Behind its rear rail, the 5 mm deck of a robot gripper sticks out 140 mm. If the gripper is set down on something by mistake, that edge is pushed up. Three of these parts on top of the deck stiffen it.

- Rail: 24 mm high, standing on the deck, with a flat upright face. Measure from this face toward the deck's rear edge.
- Deck: two holes for M5 at each place, 15 and 50 mm from the rail, open from below.
- Each part takes 70 N upward at the deck's rear end.
- The rail's face has no holes here and should get none.
- Nothing may stand higher than the rail, and the rear end should be low so that hoses slide over it.
- 600 a year.

An upward push wants to fold the deck against the rail. A rib that simply butts on the rail's face resists this in compression, so the rail needs no holes.

The rib is 138 mm long and follows the moment: 23 mm high at the rail, where 70 N × 140 mm = 9.8 N·m arrives, and 4 mm at the rear. That keeps it 1 mm under the rail's top and gives hoses a slope.

Its thickness of 10 mm comes from the M5 threads in its lower edge, which leave 2.5 mm on each side. They are 9 mm deep. The weakest place is the second thread, 50 mm from the rail, where the rib is 16 mm high; about 6 N·m there gives some 25 MPa.

I cut it by laser from 6061-T6 plate and tap the edge. Welding ribs to a 5 mm deck would warp it.

CAD program (build123d, mm):

```python
"""Gusset. The rail's face is at x = -145 and the deck's rear edge lies toward -x; y is up from the deck's top, and z runs through the thickness."""

import math
from dataclasses import dataclass, replace
from build123d import *

PITCH = {3: 0.5, 4: 0.7, 5: 0.8, 6: 1, 8: 1.25, 10: 1.5, 12: 1.75, 16: 2}
CORE = {3: 2.5, 4: 3.3, 5: 4.2, 6: 5, 8: 6.8, 10: 8.5, 12: 10.2, 16: 14}
WAY = {"+X": (1, 0, 0), "-X": (-1, 0, 0), "+Y": (0, 1, 0), "-Y": (0, -1, 0), "+Z": (0, 0, 1), "-Z": (0, 0, -1)}
POINT = math.tan(math.radians(20)) / 2  # height of a 140 degree drill point, in diameters


@dataclass(frozen=True)
class Holes:
    """Like holes in the face that looks along up, at that level; at gives their other two coordinates."""

    up: str
    level: float
    at: list
    d: float
    depth: float
    kind: str = "drill"  # drill, tap, ream, seat (a fit with a flat floor) or recess
    blind: bool = False
    sink: tuple = ()  # counterbore or spot face above the level: diameter, height
    fine: float = 0  # pitch of a fine thread
    lead: float = 0  # chamfer at the mouth
    spare: float = 1.5  # a blind hole is drilled so much deeper than it is reamed

    @property
    def pitch(self):
        return self.fine or PITCH[self.d]

    @property
    def bit(self):
        if self.kind == "tap":
            return self.d - self.fine if self.fine else CORE[self.d]
        return self.d - 0.2 if self.kind == "ream" else self.d

    @property
    def drilled(self):
        return self.depth + (0 if not self.blind else 3 * self.pitch if self.kind == "tap" else self.spare if self.kind == "ream" else 0)

    def points(self, above=0):
        k = "XYZ".index(self.up[1])
        return [Vector(*p[:k], self.level, *p[k:]) + Vector(WAY[self.up]) * above for p in self.at]

    def places(self, above=0):
        return [Plane(p, z_dir=WAY[self.up]).location for p in self.points(above)]

    def radial(self, about=(0, 0)):
        """The place of a single hole, with x pointing away from the middle of its flange."""
        point, middle = replace(self, at=[*self.at, about]).points()
        return Plane(point, x_dir=point - middle, z_dir=WAY[self.up]).location


def tapped(up, level, at, size, depth, blind=True, **more):
    return Holes(up, level, at, size, depth, "tap", blind, **more)


def grid(us, vs):
    return [(u, v) for u in us for v in vs]


def spun(profile):
    """The solid that an (r, z) outline sweeps about z."""
    return Solid.revolve(Face(Wire.make_polygon([(r, 0, z) for r, z in profile])), 360, Axis.Z)


def drill(*patterns, place=Location()):
    tools = []
    for h in patterns:
        r = h.d / 2
        mouth = [(0, h.sink[1]), (h.sink[0] / 2, h.sink[1]), (h.sink[0] / 2, 0)] if h.sink else [(0, 0)]
        wall = [(r + h.lead, 0), (r, -h.lead)] if h.lead else [(r, 0)]
        step = [(h.bit / 2, -h.depth), (h.bit / 2, -h.drilled)] if h.drilled > h.depth else []
        tool = spun([*mouth, *wall, (r, -h.depth), *step, (0, -h.drilled - h.bit * POINT * h.blind)])
        tools += [tool.moved(place * p) for p in h.places()]
    add(tools, mode=Mode.SUBTRACT)


def outline(points, r=0):
    """A sketch through points; corners are rounded by r, or by a point's third number."""
    with BuildSketch() as shape:
        with BuildLine():
            Polyline(*(p[:2] for p in points), close=True)
        make_face()
        for p in points:
            if radius := p[2] if len(p) > 2 else r:
                fillet(shape.vertices().sort_by_distance((*p[:2], 0))[0], radius)
    face = shape.face()
    return face if face.normal_at().Z > 0 else -face


def pad(face, z0, z1, place=Location(), draft=0, mode=Mode.ADD):
    """Extrudes a sketch from z0 to z1; with draft it narrows toward z1."""
    face = face.moved(Pos(0, 0, z0))
    add(extrude(face if z1 > z0 else -face, abs(z1 - z0), taper=draft, mode=Mode.PRIVATE).moved(place), mode=mode)


FRAME_IN = 115
FRAME_T = 10
FRAME_OUT = FRAME_IN + FRAME_T
RAIL_W = 20
RAIL_H = 24
RAIL_OUT = FRAME_OUT + RAIL_W
TINE_Y = (-285, 460)
GUSSET_T = 10
GUSSET_BOLTS = (-160, -195)
GUSSET_THREADS = tapped("-Y", 0, grid(GUSSET_BOLTS, [GUSSET_T / 2]), 5, 9)

with BuildPart() as gusset:
    pad(outline([(-RAIL_OUT, 0), (-RAIL_OUT, RAIL_H - 1), (TINE_Y[0] + 2, 4), (TINE_Y[0] + 2, 0)], 1), 0, GUSSET_T)
    drill(GUSSET_THREADS)

result = gusset.part
```
